A toy dinosaur's front left leg is split lengthwise, and its inner half carries the leg on the body. From the wheel's axis on the joint plane (x outward, y back, z up), the body has a flat, 2 mm thick recess floor at x -13.4, with a 12.2 mm hole at (y 35, z 71) and 3.0 mm holes at (22, 64) and (42.5, 63.4). The free wheel's 3.5 mm axle ends at x -8.9; its 6.8 mm collar spans x -6.3 to -5.3. The outer half has a rim step 1.3 mm deep and posts with 1.6 mm pilots at (4.5, 6.5), (26, 22), (49.5, 60) and (20, 56). A lens straddles the joint at (-6.5, 20.6), facing 50 degrees above forward, with a 6 x 1.2 mm tab at each end. The wheel may be pulled outward with 90 N. Yearly need: 60,000.

The pull on the wheel sizes the hip. The thigh's top edge, at z 77, leans on the body, and the two hip screws are 14 mm below it. They share 90 x 77 / 14 = 495 N, unevenly, since the wheel hangs ahead of both. I use 2.6 mm screws in posts of 5.4 mm. Each screw pulls its post toward the root, so it is the thread that could strip. It bites for 5.5 mm, over 3.14 x 2.6 x 5.5 = 45 mm², so even one that took it all would shear the ABS at 11 MPa, about half of what it bears, and a gusset ties each post to the side wall. A 12 mm spigot, 4 mm long, locates the leg in the body.

The shell is moulded in ABS with 2 mm walls. A blind boss bored to 3.7 mm carries the axle's end and stops 0.2 mm short of the collar. Four wells sink the heads of the screws that close the leg, each over a 1.5 mm floor.

A lip 0.95 mm thick and 1.2 mm high enters the outer half's step and keeps the joint flush. Notched ribs trap the lens's tabs when the leg closes.

The model, in FreeCAD:

```python
"""Front left inner shell. x points outward, y back and z up; the origin is on the floor at the toy's middle, so the wheel's axis meets the joint plane at (43, -62, 24).
The boss and bore of the front axle are measured from GEARBOX_X."""

import math
import FreeCAD as App
import Part
from FreeCAD import Vector

WALL = 2.0
SEAM_DRAFT = 3  # of the skin, where the mould parts
DRAFT = 0.7  # of bosses, ribs and bores
TAPER = math.tan(math.radians(DRAFT))
GROOVE, GROOVE_DEPTH = 0.6, 0.5  # panel lines
LIP = 0.95
LIP_HEIGHT = 1.2
PLAY = 0.15  # round a piece that another one traps
SCREW = dict(clear=2.5, well=4.7, tube=7.0, floor=1.5)
HIP_SCREW = dict(pilot=1.95, post=5.4)
AXLE_Z, FRONT_Y = 24, -62
AXLE_BORE, BEARING_D = 3.7, 6.4
AXLE_TAIL = -7.4
AXLE_COLLAR = -4.8
LEG_SEAM, LEG_INSIDE, HIP_X = 43, 30.4, 29.6
KNEE_R = 13.8
SPIGOT_D = 12
SPIGOT_BORE = 8.4
SPIGOT_LENGTH = 4
FRONT_LEG = dict(
    axle=(FRONT_Y, AXLE_Z), knee=(-34, 61.5),
    shin=((-29, 66), (-41, 63), (-51, 56), (-63, 50), (-76.5, 38.5), (-82.5, 25), (-76.5, 10), (-62, 4), (-47, 10.5), (-35, 26), (-27, 42), (-23, 55)),
    shin_crown=((-33, 58), (-39, 56), (-46, 49), (-57, 42), (-68, 33), (-72, 25), (-69, 17), (-62, 13), (-53, 17), (-43, 29), (-35, 43), (-31, 53)),
    shin_full=2.8,
    thigh=((-51, 84), (-49.5, 71), (-41, 62), (-25, 59.5), (-11, 65.5), (-3, 79), (-6, 94), (-17, 104), (-31, 106), (-45, 99)),
    thigh_fields=(((-54, 91), (-44, 91.3), (-29, 95.3), (-31, 91.2), (-45, 87), (-54, 87)), ((-54, 82.8), (-47, 82.6), (-38, 85), (-39.5, 80.6), (-46.5, 78.4), (-54, 78.6))),
    shin_fields=(((-85, 25.7), (-77, 26.7), (-77.5, 24), (-85, 23)),),
    inside_lines=(((-76.3, 27.2), (-73, 31), (-62, 37.5), (-42, 49)),),
    screws=((-57.5, 30.5), (-36, 46), (-12.5, 84), (-42, 80)),
    spigot=(-27, 95), hip_screws=((-40, 88), (-19.5, 87.4)),
)
LENS_AT, LENS_ANGLE, LENS_DEPTH = (-68.5, 44.6), 130, 6.6  # on the front of the shin; angles in the side view run from +y toward +z
LENS = ((-3.5, -9.5), (3.5, -9.5), (8.8, -2), (8.3, 5), (4.5, 9.3), (-4.5, 9.3), (-8.3, 5), (-8.8, -2))
TAB_WIDTH, TAB, TAB_REACH = 6, 1.2, 2.6  # tabs of the lenses
GEARBOX_X = 41.5


def boss(at, small_x, large_x, d):
    """A post or cored hole across the toy, at (y, z), of size d at small_x, which widens by its draft."""
    length = abs(large_x - small_x)
    return Part.makeCone(d / 2, d / 2 + length * TAPER, length, Vector(small_x, *at), Vector(large_x - small_x, 0, 0))


def block(x0, x1, y0, y1, z0, z1):
    return Part.makeBox(abs(x1 - x0), abs(y1 - y0), abs(z1 - z0), Vector(min(x0, x1), min(y0, y1), min(z0, z1)))


def faceted(*rings):
    """A solid with flat faces through rings of corners."""
    rings = [[Vector(*p) for p in ring] for ring in rings]
    sides = [(a[k - 1], a[k], b[k], b[k - 1]) for a, b in zip(rings, rings[1:]) for k in range(len(a))]
    faces = [Part.Face(Part.makePolygon([*corners, corners[0]])) for corners in (rings[0], rings[-1], *sides)]
    return Part.Solid(Part.Shell(faces))


def grown(points, out):
    """A polygon with each side moved outward."""
    points = [complex(*p) for p in points]
    turn = math.copysign(1, sum((a.conjugate() * b).imag for a, b in zip(points, points[1:] + points[:1])))
    ways = [(b - a) / abs(b - a) * -1j * turn for a, b in zip(points[-1:] + points, points + points[:1])]
    moved = [p + out * (a + b) / (1 + (a.conjugate() * b).real) for p, a, b in zip(points, ways, ways[1:])]
    return [(p.real, p.imag) for p in moved]


def prism(points, x0, x1, draft=0.0):
    """A (y, z) polygon drawn across the toy; it widens toward x1 by the draft."""
    wider = grown(points, abs(x1 - x0) * math.tan(math.radians(draft)))
    return faceted([(x0, *p) for p in points], [(x1, *p) for p in wider])


def tower(points, z0, z1, draft=0.0):
    """An (x, y) polygon drawn along z; it widens toward z1 by the draft."""
    wider = grown(points, abs(z1 - z0) * math.tan(math.radians(draft)))
    return faceted([(*p, z0) for p in points], [(*p, z1) for p in wider])


def oblong(a0, a1, b0, b1):
    return [(a0, b0), (a1, b0), (a1, b1), (a0, b1)]


def stroke(points, width=GROOVE):
    """The polygon round a line of that width."""
    points = [complex(*p) for p in points]
    ways = [(b - a) / abs(b - a) * 1j for a, b in zip(points, points[1:])]
    sides = [width / 2 * (a + b) / (1 + (a.conjugate() * b).real) for a, b in zip(ways[:1] + ways, ways + ways[-1:])]
    return [(p.real, p.imag) for p in [p + s for p, s in zip(points, sides)] + [p - s for p, s in zip(points, sides)][::-1]]


def spaced(points, count):
    """Points at even steps along a finely drawn curve."""
    run = [0]
    for a, b in zip(points, points[1:]):
        run.append(run[-1] + (b - a).Length)
    spots = [points[0]]
    for k in range(1, count - 1):
        s = run[-1] * k / (count - 1)
        i = max(n for n, r in enumerate(run) if r <= s)
        spots.append(points[i] + (points[i + 1] - points[i]) * ((s - run[i]) / (run[i + 1] - run[i])))
    return spots + [points[-1]]


def evenly(points):
    """A smooth closed curve through evenly spaced points."""
    steps = len(points)
    curve = Part.BSplineCurve()
    curve.interpolate(Points=points, PeriodicFlag=True, Parameters=[k / steps for k in range(steps + 1)])
    return curve.toShape()


def normals(grid):
    last, wide = len(grid) - 1, len(grid[0])
    return [[(row[(j + 1) % wide] - row[j - 1]).cross(grid[min(i + 1, last)][j] - grid[max(i - 1, 0)][j]).normalize() for j in range(wide)] for i, row in enumerate(grid)]


def contours(outline, crown, rise, full):
    rings = []
    for line in (outline, crown):
        curve = Part.BSplineCurve()
        curve.interpolate(Points=[Vector(0, *p) for p in line], PeriodicFlag=True)
        edge = curve.toShape()
        rings.append([edge.valueAt(edge.getParameterByLength(edge.Length * k / 28)) for k in range(28)])
    inset = sum((a - b).Length for a, b in zip(*rings)) / 28
    lean = math.tan(math.radians(SEAM_DRAFT)) * abs(rise) / inset
    arc = [(math.sin(t) ** (2 / full), 1 - math.cos(t) ** (2 / full)) for t in (k * math.pi / 120 for k in range(60))] + [(1, 1)]
    edge = spaced([Vector(rise * (u + 0.06 * v) / 1.06, inset * (v + lean * u) / (1 + lean), 0) for u, v in arc], 8)
    grid = [[a + (b - a) * (p.y / inset) + Vector(p.x, 0, 0) for a, b in zip(*rings)] for p in edge]
    return grid, normals(grid)


def pillow(outline, crown, face, full, out=0.0):
    """A body that swells from its outline on the leg's seam to a flat crown at x = face, grown by out."""
    side, wires = math.copysign(1, face - LEG_SEAM), []
    for k, (points, ways) in enumerate(zip(*contours(outline, crown, face - LEG_SEAM, full))):
        row = [p + n * (out * side) for p, n in zip(points, ways)]
        row = [Vector({0: LEG_SEAM, 7: face + side * out}.get(k, LEG_SEAM + p.x), p.y, p.z) for p in row]
        wires.append(Part.Wire([evenly(row)]))
    return Part.makeLoft(wires, True, False, False, 8)


def grooves(body, lines=(), sunk=()):
    """What panel lines and sunk fields take from the skin body(0); their outlines are drawn 10 outside the seam, and widen inward."""
    fields = [grown(field, 10 * TAPER) for field in (*map(stroke, lines), *sunk)]
    cutters = [prism(field, LEG_SEAM, 0, DRAFT) for field in fields]
    cutter = cutters[0].fuse(cutters[1:]).removeSplitter()
    return cutter.cut(body(-GROOVE_DEPTH)).Solids


def seam_plate(out):
    """The section of the leg on the seam, as thick as the lip is high."""
    faces = [f for body in leg_bodies(out) for f in body.Faces if abs(f.CenterOfMass.x - LEG_SEAM) < 1e-4]
    plates = [face.extrude(Vector(LIP_HEIGHT, 0, 0)) for face in faces]
    return plates[0].fuse(plates[1:]).removeSplitter()


def lip():
    """A band along the seam between two depths under the skin."""
    return seam_plate(LIP - WALL).cut(seam_plate(-WALL))


def screw_well(at, meet, far):
    """The tube that a screw's head sinks into, and its holes."""
    way = math.copysign(1, far - meet)
    return (
        boss(at, meet, far, SCREW["tube"]),
        boss(at, meet + way * SCREW["floor"], far, SCREW["well"]),
        Part.makeCylinder(SCREW["clear"] / 2, 2 * SCREW["floor"], Vector(meet, *at), Vector(way, 0, 0)),
    )


def tab(root, top, way, out=0.0, back=0.8):
    """A lens's tab, which reaches on behind the wall beside its window; in the lens's frame."""
    return block(-TAB_WIDTH / 2 - out, TAB_WIDTH / 2 + out, way * (root - back), way * (root + TAB_REACH + out), top - TAB - out, top + out)


def tab_seat(root, top, way, x1):
    """The rib behind the wall, in whose notch such a tab lies."""
    return prism(oblong(way * (root + 0.7), way * (root + TAB_REACH + 1.2), top - TAB - 1.3, 1), 0, x1, DRAFT)


def shin(out):
    return pillow(FRONT_LEG["shin"], FRONT_LEG["shin_crown"], LEG_INSIDE, FRONT_LEG["shin_full"], out)


def thigh(out):
    return pillow(FRONT_LEG["thigh"], grown(FRONT_LEG["thigh"], -4.5), HIP_X, 3.5, out)


def barrel(out):
    """The drum at the knee."""
    r, length = KNEE_R - 0.3 + out, LEG_SEAM - (LEG_INSIDE + 0.8) + out
    return Part.makeCone(r, r - 2 * TAPER * length, length, Vector(LEG_SEAM, *FRONT_LEG["knee"]), Vector(-1, 0, 0))


def leg_bodies(out):
    return [shin(out), thigh(out), barrel(out)]


def leg_body(out):
    """Half a leg, grown by out."""
    bodies = leg_bodies(out)
    return bodies[0].fuse(bodies[1:])


LENS_PLACE = App.Placement(Vector(LEG_SEAM, *LENS_AT), App.Rotation(Vector(1, 0, 0), LENS_ANGLE - 90)).toMatrix()
LENS_TABS = [(abs(LENS[k][1]), TAB - LENS_DEPTH, way) for k, way in ((0, -1), (4, 1))]


def lens_window(out=PLAY):
    return tower(grown(LENS, out - 0.1), 6, -LENS_DEPTH - 0.2, 1).transformed(LENS_PLACE)


def lens_holders():
    """Ribs and notches that trap the shin lens, and its window."""
    ribs = [tab_seat(*place, -20).transformed(LENS_PLACE) for place in LENS_TABS]
    return ribs, [lens_window(), *(tab(*place, PLAY).transformed(LENS_PLACE) for place in LENS_TABS)]


def hip_webs():
    """Gussets that hang the posts of the hip screws on the inner shell's wall."""
    rows = ((HIP_X, 0, 1.5), (LEG_SEAM - 0.8, 2.6, 1.3))
    return [faceted(*([(x, *p) for p in oblong(*sorted((y + way * start, y + way * 20)), z - half, z + half)] for x, start, half in rows)) for (y, z), way in zip(FRONT_LEG["hip_screws"], (-1, 1))]


def make_front_left_inner_shell():
    axle, spigot, hip_screws = FRONT_LEG["axle"], FRONT_LEG["spigot"], FRONT_LEG["hip_screws"]
    wells = [screw_well(at, LEG_SEAM, LEG_INSIDE - 5) for at in FRONT_LEG["screws"]]
    ribs, cuts = lens_holders()
    posts = [boss(at, HIP_X + 7.5, HIP_X, HIP_SCREW["post"]) for at in hip_screws] + hip_webs()
    posts.append(boss(axle, GEARBOX_X + AXLE_COLLAR - 0.2, LEG_INSIDE, BEARING_D))
    cuts.append(boss(axle, GEARBOX_X + AXLE_TAIL - 0.4, LEG_SEAM, AXLE_BORE))
    stubs = [(*field[:2], *field[-2:]) for field in FRONT_LEG["thigh_fields"]]

    shell = leg_body(0.0).removeSplitter()
    shell = shell.cut(grooves(shin, FRONT_LEG["inside_lines"], FRONT_LEG["shin_fields"]) + grooves(thigh, (), stubs))
    shell = shell.fuse(boss(spigot, HIP_X - SPIGOT_LENGTH, HIP_X + 1, SPIGOT_D - 0.1))
    cavity = leg_body(-WALL).cut([*(well[0] for well in wells), *posts, *ribs])
    shell = shell.cut(cavity.Solids)
    shell = shell.fuse(lip().Solids)
    shell = shell.cut([*(hole for well in wells for hole in well[1:]), *cuts])
    return shell.cut([boss(spigot, HIP_X - SPIGOT_LENGTH, HIP_X + 4, SPIGOT_BORE), *(boss(at, HIP_X + 8, HIP_X - 1, HIP_SCREW["pilot"] - 0.1) for at in hip_screws)])


result = make_front_left_inner_shell()
Part.show(result)
```
